Each worm drive in our robot has two angular-contact bearings that must run with a slight preload. A ring between the outer one and the motor plate sets it.

The bearing is 22 mm outside and sits in a 22 mm bore; its inner ring's shoulder is 14 across and turns. The plate's end face is flat, with a 16 mm hole in it and, on a 19 mm circle, the flush heads of the motor's three countersunk M2 screws. In two of the ten drives a flat spacer with a 17 mm hole lies between ring and plate. The motor's shaft, 6 mm, passes through the middle.

The gap between bearing and plate is nominally 1.0 mm. With the narrowest bearings it grows to 1.3. The fitter measures it on every drive, and the ring must then be 0.01 mm thicker than the gap.

The worm pushes on the ring with up to 1,200 N. It runs in grease. A year's need is 20.

A hundredth of a millimetre of preload can't be turned to size in advance, because the bearings' widths vary by more than that. So each ring is turned 1.6 mm thick, above any gap that can occur, and ground to its own drive's measured gap plus 0.01. It is drawn at the nominal 1.0.

I choose 42CrMo4 because a steel ring can be held flat on a magnetic chuck while it is ground.

The outside is 21.9 mm, so it drops into the 22 mm bore. The inside is 16 mm, like the plate's hole, and clears the turning inner ring by 1 mm all round. That leaves 176 mm² of face: 1,200 N presses on it with 7 MPa, which steel doesn't notice. On the plate's side the three countersinks take 37 mm² of that face, and even there it is under 9 MPa.

The model, in CadQuery:

```python
"""Worm shim."""

import cadquery as cq

BEARING_OUTSIDE = 22
SHIM_T = 1
SHIM_BORE = 16
SHIM_PLAY = 0.1
SHIM = (SHIM_BORE, BEARING_OUTSIDE - SHIM_PLAY, SHIM_T)


def make_worm_shim():
    return make_ring(*SHIM)


def make_ring(inside, outside, width):
    """A washer or spacer, or one ring of a bearing."""
    return cq.Workplane("XY").circle(outside / 2).circle(inside / 2).extrude(width)


result = make_worm_shim()
```
